This plate carries the wet cloth under a floor robot's water container and spreads the water over it.

Datum: robot centre on the floor, x forward, mm.
- Container floor at height 14.3. Four pegs hang 6.3 from it, 4.5 thick with the last 1.5 tapered, at (-124.5, ±36) and (-148, ±32). The owner pulls the plate off by hand.
- Water drips from a nipple at (-106, -114.5), height 8.3.
- Cloth: 4 thick, loop-backed, peeled off for washing. Its front edge must not roll under.
- Fingers need a way up, 35 wide, behind x = -152.
- Room: behind x = -55, within radius 170. Ahead of x = -117 the chassis is 11.5 up, under the container too.
- Load: 33 N when the robot is set down on its tail.
- Always damp; 50,000 a year.

Water arrives at one side but must wet both halves alike. A channel first leads it to the middle, then out to two equal 2 mm holes at (-96, ±60). Its walls are 2 mm high and end just below the nipple.

I mould the plate in ABS, 2 mm thick, with a rim that stiffens it and keeps spilt water in. It is about 250 mm wide, with front corners of 34 mm radius. The rear has a notch 40 mm wide for the fingers. The underside is at 3.8, so the cloth is pressed by 0.2 mm.

Four raised seats have 6.4 mm holes in a 1.6 mm web for bought rubber grommets. These grip the pegs and let go at a pull. When the robot lands on the plate's rear edge, the 33 N acts about 15 mm behind the rear pegs and loads them most; whether the front pair then stays on is to be tested.

Recesses 0.6 mm deep take hook tape: two long strips along the front edge, and patches at the corners and the rear.

The model, in FreeCAD:

```python
"""Mop plate."""

from math import acos, atan2, cos, degrees, dist, radians, sin, sqrt, tan

import FreeCAD as App
import Part
from FreeCAD import Vector

WALL = 2
DRAFT = 1
BIN_FLOOR = 14.3
DRIP_AT = (-106, -114.5)
MOP_PEGS = [(x, s * y) for x, y in ((-124.5, 36), (-148, 32)) for s in (1, -1)]
MOP_FRONT = -58
MOP_R = 164
MOP_Z = 3.8
MOP_CORNER, MOP_NOTCH, TAPE_SEAT = 34, (-150, 40), 0.6
GROMMET_H, GROMMET_HOLE, GROMMET_GROOVE, WATER_OUTLET = 4.8, 6.4, 1.6, (-96, 60)
UP = Vector(0, 0, 1)


def polar(r, angle, about=(0, 0)):
    return about[0] + r * cos(radians(angle)), about[1] + r * sin(radians(angle))


def pair(x, y):
    return [(x, y), (x, -y)]


def wrap_line(*circles, z=0):
    """The line of a belt round circles (x, y, r) that are listed anticlockwise."""
    runs = list(zip(circles, circles[1:] + circles[:1]))
    outward = [degrees(atan2(b[1] - a[1], b[0] - a[0]) - acos((a[2] - b[2]) / dist(a[:2], b[:2]))) for a, b in runs]
    edges = []
    for k, (a, b) in enumerate(runs):
        start = outward[k - 1]
        sweep = (outward[k] - start) % 360
        edges.append(Part.makeCircle(a[2], Vector(a[0], a[1], z), UP, start, start + sweep))
        edges.append(Part.makeLine(Vector(*polar(a[2], outward[k], a), z), Vector(*polar(b[2], outward[k], b), z)))
    return Part.Wire(edges)


def wrap(*circles, grow=0, z=0):
    return Part.Face(wrap_line(*[(x, y, r + grow) for x, y, r in circles], z=z))


def peg(places, d, wide, narrow, draft=DRAFT):
    """Round bosses or holes of diameter d at the level wide."""
    height = abs(narrow - wide)
    r_wide, r_narrow = d / 2, d / 2 - height * tan(radians(draft))
    solids = []
    for x, y in places:
        base = Vector(x, y, min(wide, narrow))
        if draft == 0:
            solids.append(Part.makeCylinder(d / 2, height, base))
        elif narrow > wide:
            solids.append(Part.makeCone(r_wide, r_narrow, height, base))
        else:
            solids.append(Part.makeCone(r_narrow, r_wide, height, base))
    return solids


def mop_line(grow, z):
    """The round plate with its straight front and rounded corners."""
    x = MOP_FRONT - MOP_CORNER
    y = sqrt((MOP_R - MOP_CORNER) ** 2 - x ** 2)
    angle = degrees(atan2(y, x))
    front = MOP_FRONT + grow
    return Part.Wire([
        Part.makeLine(Vector(front, -y, z), Vector(front, y, z)),
        Part.makeCircle(MOP_CORNER + grow, Vector(x, y, z), UP, 0, angle),
        Part.makeCircle(MOP_R + grow, Vector(0, 0, z), UP, angle, 360 - angle),
        Part.makeCircle(MOP_CORNER + grow, Vector(x, -y, z), UP, 360 - angle, 360),
    ])


def notch_line(grow, z):
    """The notch under the container's grip."""
    x, width = MOP_NOTCH
    x, y, r = x - 5, width / 2 - 5, 5 - grow
    return wrap_line((-200, -y, r), (x, -y, r), (x, y, r), (-200, y, r), z=z)


def mop_shape(grow, wide, narrow):
    """The plate's outline, from the level where it is widest to where the draft has narrowed it."""
    inset = abs(narrow - wide) * tan(radians(DRAFT))
    body, notch = [
        Part.makeLoft([line(grow, wide), line(grow - inset, narrow)], True, True)
        for line in (mop_line, notch_line)
    ]
    return body.cut(notch)


def hook_shape(length, grow=0, z=0):
    x, y = 10 + grow - 2, length / 2 + grow - 2
    return wrap((-x, -y, 2), (x, -y, 2), (x, y, 2), (-x, y, 2), z=z)


TAPE_L, PATCH_L = 90, 30
TAPES = [App.Placement(Vector(MOP_FRONT - 12, s * (TAPE_L / 2 + 1), 0), App.Rotation()) for s in (1, -1)]
PATCHES = [
    App.Placement(Vector(x, s * y, 0), App.Rotation(UP, s * a))
    for x, y, a in ((-88, 111, 78), (-136, 62, 155))
    for s in (1, -1)
]

top, (x, y), seat = MOP_Z + WALL, WATER_OUTLET, BIN_FLOOR - (GROMMET_H - GROMMET_GROOVE) / 2

plate = mop_shape(0, MOP_Z, top + 2.5)
plate = plate.cut(mop_shape(-1.6, top + 2.5, top))

# the water runs to the middle, and from there to two equal outlets
runs = (
    ((*DRIP_AT, 3), (DRIP_AT[0], 0, 1.5)),
    ((DRIP_AT[0], 0, 1.5), (x, 0, 1.5)),
    ((x, -y, 2), (x, y, 2)),
)
for run in runs:
    plate = plate.fuse(wrap(*run, grow=1.3, z=top).extrude(Vector(0, 0, 2))).removeSplitter()
for run in runs:
    plate = plate.cut(wrap(*run, z=top).extrude(Vector(0, 0, 2)))

for places, length in ((TAPES, TAPE_L), (PATCHES, PATCH_L)):
    hook = hook_shape(length, 0.2, MOP_Z).extrude(Vector(0, 0, TAPE_SEAT))
    for place in places:
        plate = plate.cut(hook.transformed(place.toMatrix()))

plate = plate.cut(peg(pair(x, y), 2, top, MOP_Z, 0))
plate = plate.fuse(peg(MOP_PEGS, 13.6, top, seat)).removeSplitter()
plate = plate.cut(peg(MOP_PEGS, 10.3, MOP_Z, seat - GROMMET_GROOVE))
plate = plate.cut(peg(MOP_PEGS, GROMMET_HOLE, seat - GROMMET_GROOVE, seat, 0))

result = plate.removeSplitter()
Part.show(result)
```
